- Job: the fixed half of a drone arm's folding joint.
- Datum: centre of the joint face; x outward along the arm, y towards the hinge pin.
- Frame: flat seat at x = -36, M4 threads at y, z = ±12.5, locating holes of 4.2 at z = ±16. A cable with its plug needs a 20 mm way through.
- Hinge pin: 8 mm, along z at x 0, y 30. The arm's eye and its washers fill 29.5 mm. On one side a 9.96 mm sleeve slides in the fork and presses with 2,000 N. On the other the pin's M6 nut, on a 12 mm washer, bears on the outside of the fork's ear and takes that force, so the ear is clamped and not bent.
- Latch lever: pivots on a 5 mm pin at x -14, y -28; its cheeks are 18.2 apart inside. Its 7 mm spring stands on the fork at x -26, z 0, between the latch ears.
- A hose clip with an M3 screw sits underneath. The part is used either way up.
- Load: 110 N of lift at x = 500; about 1,300 N on the pin and 1,500 N on the latch.
- Outdoors, with spray chemicals. 20,000 a year.

The lift gives 55 N m at the joint face and 110 N x 0.536 m = 59 N m at the frame. A hollow box 42 mm square carries it, with 3 mm walls at the mouth and a 4 mm floor for the screws. Across 33 mm, from the far screws to the opposite edge, two M4 screws take about 900 N each.

At 20,000 a year it is die-cast in A380. Two cast pegs locate it on the frame. The pin's ears are 6.5 mm thick. Beside the 10 mm sleeve hole 3.5 mm is left on either side, so half the pin's pull gives 650 / (2 x 3.5 x 6.5) = 14 MPa.

The casting leaves 0.5 mm on the ears' inner faces. They are milled to a 30 mm gap that flares at its mouth to lead the arm in. Pin holes are reamed. Both flat faces have a clip thread, since either may lie below.

The model, in FreeCAD:

```python
"""Hinge fork."""

import math
import FreeCAD as App
import Part
from FreeCAD import Vector

DRAFT = 1
CLEAR = {3: 3.4, 4: 4.5, 5: 5.5}
SIDES = (-1, 1)
KNUCKLE, FORK_LENGTH, FORK_FLOOR, FORK_SCREW = 21, 36, 4, 12.5
FORK_PEGS, FORK_PEG_D = [(0, s * 16) for s in SIDES], 4
FORK_CLIP_X = -22
PIN_Y = 30
PIN_D = 8
EAR_R = 8.5
FORK_EAR = 21.5
FORK_GAP = 15
BUSH_D = 10
CABLE_WAY = 20
LEVER_AT = (-14, -28)
LATCH_PIN = 5
LATCH_EARS = (3.6, 8.8)

YZ = App.Placement(Vector(0, 0, 0), App.Rotation(Vector(1, 1, 1), 120))  # x along y, normal +x


def sin(a):
    return math.sin(math.radians(a))


def cos(a):
    return math.cos(math.radians(a))


def tan(a):
    return math.tan(math.radians(a))


def corners(x, y):
    return [(a * x, b * y) for a in SIDES for b in SIDES]


def centred(half, r):
    return [(-half, -half, r), (half, -half, r), (half, half, r), (-half, half, r)]


def mirrored(half):
    """A whole outline from its corners on +y, listed from +x to -x."""
    return half + [(x, -y) for x, y in half[::-1]]


def sketch(points, z=0):
    """A face through corners (x, y, radius) at height z."""
    spots = [Vector(p[0], p[1], z) for p in points]
    bends = []
    for k, p in enumerate(spots):
        r = points[k][2] if len(points[k]) > 2 else 0
        if not r:
            bends.append((p,))
            continue
        a = (spots[k - 1] - p).normalize()
        b = (spots[(k + 1) % len(spots)] - p).normalize()
        half = a.getAngle(b) / 2
        reach = r / math.tan(half)
        middle = p + (a + b).normalize() * (r / math.sin(half) - r)
        bends.append((p + a * reach, middle, p + b * reach))
    edges = []
    for k, bend in enumerate(bends):
        if (bend[0] - bends[k - 1][-1]).Length > 1e-6:
            edges.append(Part.LineSegment(bends[k - 1][-1], bend[0]).toShape())
        if len(bend) == 3:
            edges.append(Part.Arc(*bend).toShape())
    return Part.Face(Part.Wire(edges))


def upright(points, y):
    """A face through corners (x, z), standing at y."""
    spots = [Vector(x, y, z) for x, z in points]
    return Part.Face(Part.makePolygon(spots + spots[:1]))


def pad(half, r, z0, z1, draft=DRAFT):
    """A rounded square extruded with draft: full size at z0."""
    by = abs(z1 - z0) * tan(draft)
    wires = [sketch(centred(half, r), z0).OuterWire, sketch(centred(half - by, r - by), z1).OuterWire]
    return Part.makeLoft(wires, True, True)


def pocket(half, corner, z0, z1, draft=DRAFT, r=0.7):
    """A cored hollow from z0, rounded into its floor at z1."""
    core = pad(half, corner, z0, z1, draft)
    return core.makeFillet(r, [e for e in core.Edges if abs(e.CenterOfMass.z - z1) < 0.1])


def boss(d, x0, x1, at=(0, 0), draft=DRAFT):
    """A round boss or cored hole along x: d across at its tip x1, wider toward x0."""
    height = abs(x1 - x0)
    return Part.makeCone(d / 2 + height * tan(draft), d / 2, height, Vector(x0, *at), Vector(x1 - x0, 0, 0))


def bore(at, along, d, depth):
    """A drill of that depth below the mouth, starting 1 mm outside it."""
    return Part.makeCylinder(d / 2, depth + 1, at - along, along)


def ears(profile, z0, z1):
    """Two ears of that profile, z0 to z1 on each side of the middle, thinning away from the joint face."""
    reach = 60
    lean = reach * tan(DRAFT)
    plate = [(-reach, z0 + lean), (0, z0), (reach, z0 + lean), (reach, z1 - lean), (0, z1), (-reach, z1 - lean)]
    solids = []
    for s in SIDES:
        thickness = upright([(x, s * z) for x, z in plate], reach).extrude(Vector(0, -2 * reach, 0))
        solids.append(sketch(profile, -reach).extrude(Vector(0, 0, 2 * reach)).common(thickness))
    return solids


def hinge_ear(back):
    """An eye round the pin, webbed to its own side of the joint as far as x = back."""
    s = math.copysign(1, back)
    return [(back, 12), (back, 17), (s * 4, PIN_Y + EAR_R - 0.3), (0, PIN_Y + EAR_R), (-s * EAR_R, PIN_Y + EAR_R - 0.3, EAR_R - 0.4),
            (-s * EAR_R, PIN_Y - EAR_R + 0.3, EAR_R - 0.4), (0, PIN_Y - EAR_R), (0, 12)]


MILL_STOCK = 0.5


def hinge_fork_casting():
    x, y = LEVER_AT
    part = pad(KNUCKLE, 5, 0, -FORK_LENGTH).transformed(YZ.toMatrix())
    for ear in ears(hinge_ear(4 - FORK_LENGTH), FORK_GAP - MILL_STOCK, FORK_EAR):
        part = part.fuse(ear)
    for ear in ears([(0, -19), (0, y - 6), (x - 5.5, y - 5.5, 5), (x - 6, -24), (-31, -23), (-31, -19)], *LATCH_EARS):
        part = part.fuse(ear)
    part = part.removeSplitter()
    part = part.cut(pocket(KNUCKLE - 3, 3, 0, FORK_FLOOR - FORK_LENGTH, draft=1.5).transformed(YZ.toMatrix()))
    part = part.cut(boss(CABLE_WAY, FORK_FLOOR - FORK_LENGTH, -FORK_LENGTH, draft=3))
    for at in FORK_PEGS:
        part = part.fuse(boss(FORK_PEG_D, -FORK_LENGTH, -FORK_LENGTH - 2.5, at, draft=1.5))
    return part.removeSplitter()


DOWN = Vector(0, 0, -1)
FORK_HOLES = [bore(Vector(-FORK_LENGTH, y, z), Vector(1, 0, 0), CLEAR[4], FORK_FLOOR + 1) for y, z in corners(FORK_SCREW, FORK_SCREW)]
FORK_HOLES += [bore(Vector(0, PIN_Y, FORK_EAR), DOWN, PIN_D, 2 * FORK_EAR + 1),
               bore(Vector(0, PIN_Y, FORK_EAR), DOWN, BUSH_D, FORK_EAR - FORK_GAP + 1),
               bore(Vector(*LEVER_AT, LATCH_EARS[1]), DOWN, LATCH_PIN, 2 * LATCH_EARS[1] + 1)]
for s in SIDES:  # either face may lie below
    seat = Vector(FORK_CLIP_X * cos(DRAFT), 0, s * (KNUCKLE + FORK_CLIP_X * sin(DRAFT)))
    FORK_HOLES.append(bore(seat, Vector(sin(DRAFT), 0, -s * cos(DRAFT)), 3, 5))
FORK_MILLED_Y = KNUCKLE + 0.2  # the gap between the ears is milled down to here
FORK_MOUTH = (EAR_R - 2, 14)  # from here the gap widens at this angle, to lead the arm in

x, angle = FORK_MOUTH
part = hinge_fork_casting()
gap = mirrored([(x + 6, FORK_GAP + 6 * tan(angle)), (x, FORK_GAP), (-FORK_LENGTH, FORK_GAP)])
part = part.cut(upright(gap, FORK_MILLED_Y).extrude(Vector(0, 50 - FORK_MILLED_Y, 0)))
for hole in FORK_HOLES:
    part = part.cut(hole)

result = part.removeSplitter()
Part.show(result)
```
